Under a router table, this piece joins the lower ends of four 8 mm rods and supports the foot of the lifting screw. Taking the motor's axis as datum, the rods stand at x ±35, y 35.5 and −26.5 mm, and have M5 threads in their ends for countersunk screws with 10 mm heads. A 65 mm motor passes through the middle. The M6 screw's tip comes down at x 0, y 42, on two disc springs 6 mm across and 0.7 mm high together when fitted; they must be adjustable from below and press with 119 N. Cranking upward with something jammed above the carriage can raise this to about 5.5 kN. The piece has to pass a 130 × 110 mm bench hole centred on the motor. Yearly need: 3,000, in red.

The ring is a 115 mm disc with flats 89 mm apart, shifted 4.5 mm toward the screw, which clears the bench hole by 6 mm. Its 75 mm bore leaves 5 mm round the motor. It is milled from 16 mm 7075-T6 plate and anodised red.

Sockets of 8.02 mm, 4.5 mm deep, hold the rods upright, and are bored in one set-up with the screw's pilot. The screws, M5 × 20, are countersunk from below and reach 8.5 mm into the rods.

The pilot, 6.2 mm wide and 4.5 mm deep, steadies the tip and houses the springs. An M4 thread under it takes the set screw that adjusts them.

The bridge between the two nearest rods is weakest at the pilot, and sets the ring's thickness. At 8 mm its section modulus there would be about 61 mm³, and it would reach its yield of about 500 MPa near 1.7 kN, so a 5.5 kN jam, over three times as much, would leave it bent. At 16 mm the section modulus is about 257 mm³. The bridge then sees 119 × 70/4 ÷ 257 = 8 MPa at 119 N, and the jam gives 5,500 × 70/4 ÷ 257 = 375 MPa, under yield.

The model, in CadQuery:

```python
"""Bottom ring."""

import cadquery as cq

CHAMFER = 0.5  # rims of the ring and of its bore
BREAK = 0.3  # mouths of the rod sockets
M5_CLEAR = 5.3
M5_SINK = 10.6
SOCKET_D, SOCKET_FLOOR = 8.02, 11.5  # bored sockets for the rods, and the thickness left under them
ROD_PITCH_X, ROD_PITCH_Y = 70, 62
CAGE_Y = 4.5  # middle of the rods and of the ring's outline, from the motor's axis
RING_D, RING_FLATS, RING_T = 115, 89, 16  # thick enough that a jammed lift doesn't bend it
BOTTOM_BORE = 75
LEAD_Y = 42
PILOT_D, PILOT_DEPTH = 6.2, 4.5  # steadies the lead screw's tip and houses the disc springs
FOOT_D = 4
CORNERS = [(sx, sy) for sy in (1, -1) for sx in (1, -1)]
RODS = [(sx * ROD_PITCH_X / 2, CAGE_Y + sy * ROD_PITCH_Y / 2) for sx, sy in CORNERS]


def make_ring_blank():
    """The disc with two flats, before any holes."""
    flats = cq.Workplane("XY").center(0, CAGE_Y).rect(2 * RING_D, RING_FLATS).extrude(RING_T)
    return (
        cq.Workplane("XY")
        .center(0, CAGE_Y)
        .circle(RING_D / 2)
        .extrude(RING_T)
        .intersect(flats)
        .faces("|Z")
        .edges()
        .chamfer(CHAMFER)
    )


ring = (
    make_ring_blank()
    .faces(">Z")
    .workplane(origin=(0, 0, 0))
    .hole(BOTTOM_BORE)
    .faces("|Z")
    .edges(cq.selectors.RadiusNthSelector(0))
    .chamfer(CHAMFER)
)

# seen from the underside, y runs the other way
ring = (
    ring.faces("<Z")
    .workplane(origin=(0, 0, 0))
    .pushPoints([(x, -y) for x, y in RODS])
    .cskHole(M5_CLEAR, M5_SINK, 90)
)

ring = (
    ring.faces(">Z")
    .workplane(origin=(0, 0, 0))
    .pushPoints(RODS)
    .cskHole(SOCKET_D, SOCKET_D + 2 * BREAK, 90, depth=RING_T - SOCKET_FLOOR)
)

# the lead screw's pilot over the foot screw's thread
result = (
    ring.faces(">Z")
    .workplane(origin=(0, 0, 0))
    .pushPoints([(0, LEAD_Y)])
    .cboreHole(FOOT_D, PILOT_D, PILOT_DEPTH)
)
```
